Job: guide the rod of a small electric actuator where it leaves the front cover.

The rod is hard chromed to 15.93 mm and slides 100 mm each way at up to 125 mm/s, lightly greased, for 5 million cycles. At full reach a side load on its tip puts 24 N on this guide. Keep about 0.04 mm of running clearance on the diameter; more would let the tip droop.

The seat is an aluminium bore of 18.00 mm, 7.5 mm deep, ending at a shoulder with a 17 mm opening. Nothing may stand out of the seat, because a bumper lies across its mouth. The guide enters from that mouth, and so does the rod later. Expect the bore to close by about three quarters of any interference on the outside.

Yearly need: 3,000.

The load is light: 24 N over 16 × 7.5 mm is 0.2 MPa. Wear over 5 million cycles and a steady clearance matter more than strength. Phosphor bronze runs well on hard chrome with a little grease, and it keeps its size better than a plastic liner.

The outside is 18.04 mm, a press fit of 0.04 mm that needs no other fixing. Pressing closes the bore by about 0.03 mm, so I turn it to 16.00 mm. It ends near 15.97 mm and leaves 0.04 mm around the 15.93 mm rod.

The length is the full 7.5 mm of the seat, which gives the lowest pressure. A 0.3 mm chamfer on the outside leads the front end into the seat, and another in the rear of the bore leads the rod in. Both diameters are turned from bronze tube in one chucking, so the wall is even.

CAD program (CadQuery, mm):

```python
"""Bushing."""

import cadquery as cq

EDGE = 0.3
ROD_D = 16
BUSH_D = 18
BUSH_L = 7.5
BUSH_PRESS = 0.04

bushing = (
    cq.Workplane("XY")
    .circle((BUSH_D + BUSH_PRESS) / 2)
    .circle(ROD_D / 2)
    .extrude(BUSH_L)
    .faces("<Z")
    .edges(cq.selectors.RadiusNthSelector(-1))
    .chamfer(EDGE)
    .faces(">Z")
    .edges(cq.selectors.RadiusNthSelector(0))
    .chamfer(EDGE)
)

result = bushing
```
